When our boat's winch hauls up the water sonde, it needs a sleeve to park in so that it can't swing in waves. The sonde is a 76 mm cylinder, 417 mm long and 3.8 kg with its ballast, on a 7 mm tether. The sleeve stands on a plate with an 84 mm hole, welded; measure heights from that plate and everything else from the tether's line. Two mast posts have their inner faces 83 mm to port and starboard. A stop for the sonde's shoulder fills the top, its underside 289 mm up, held by four 4.2 mm screws through the fore and aft walls, 22 mm off centre and 304 mm up. A light switch with an M12 × 1 thread and one nut goes through the front wall at 281 mm. It sees 15 mm far and must detect the sonde but not the tether. The winch may pull up with 115 N. Salt water, twelve a year.

A box section gives flat walls for the switch and the screws, which a round tube wouldn't. I take 110 × 90 × 3 mm in 6061-T6 with rounded corners, 310 mm long, coated after welding. That isn't a stock size, and twelve a year don't pay for a die, so two U's are folded from 3 mm sheet with an inside radius of 11 mm and welded along the middle of the port and starboard walls. The seams are ground flush inside at the top, where the stop goes in.

The 90 mm side runs fore and aft, which leaves 84 mm inside: the same as the hole in the plate, with 4 mm free before and behind the sonde. This distance also makes the switch work. The sonde's side passes 4 mm from the front wall's inner face, while the tether is 38 mm away, well outside the 15 mm range. Across the boat the 110 mm section leaves 28 mm to each post.

The switch screws into the front wall, flush with its inner face, and its nut locks it from outside; a nut inside would stand in the sonde's way. So the 12 mm hole in the program is an M12 × 1 thread, to be drilled 11 mm and tapped. Four 4.5 mm holes near the top hold the stop; 115 N over four screws is 29 N each, so a 3 mm wall has ample bearing.

The part in OpenSCAD (millimetres):

```openscad
/*
Sonde guide, lying down: x is the height above the plate, z points forward, and the x axis is the tether's line.

RAIL_TOP, ON_YOKE and the names that end in _Z are heights in the boat, where the plate's top is at MAST_Z.
*/

$fn = 96;
eps = 0.01;

PLATE = 4.76;
HEAVY = 6.35;
CLEAR_M4 = 4.5;  // clearance hole
RAIL_TOP = 490;
ON_YOKE = RAIL_TOP + HEAVY;
MAST_Z = ON_YOKE + PLATE;
GUIDE = [90, 110, 3, 14];
GUIDE_HEIGHT = 310;
DOCK_SENSOR_Z = 782;
SEAT_SCREW_Y = 22;
SEAT_SCREW_Z = 805;
SIDES = [-1, 1];  // starboard, port

length = GUIDE[0];
width = GUIDE[1];
wall = GUIDE[2];
radius = GUIDE[3];

// Hole down from the origin
module drill(diameter, depth) {
    translate([0, 0, -depth])
        cylinder(d = diameter, h = depth + eps);
}

module rounded_rectangle(width, height, radius) {
    offset(r = radius)
        square([width - 2 * radius, height - 2 * radius], center = true);
}

// Box section along x from 0
module box_tube(width, height, length, wall, radius) {
    rotate([90, 0, 90])
        linear_extrude(length)
            difference() {
                rounded_rectangle(width, height, radius);
                rounded_rectangle(width - 2 * wall, height - 2 * wall, radius - wall);
            }
}

difference() {
    box_tube(width, length, GUIDE_HEIGHT, wall, radius);

    translate([DOCK_SENSOR_Z - MAST_Z, 0, length / 2])
        drill(12, 2 * wall);

    for (a = SIDES, b = SIDES)
        translate([SEAT_SCREW_Z - MAST_Z, b * SEAT_SCREW_Y, a * length / 2])
            rotate([a > 0 ? 0 : 180, 0, 0])
                drill(CLEAR_M4, 2 * wall);
}
```
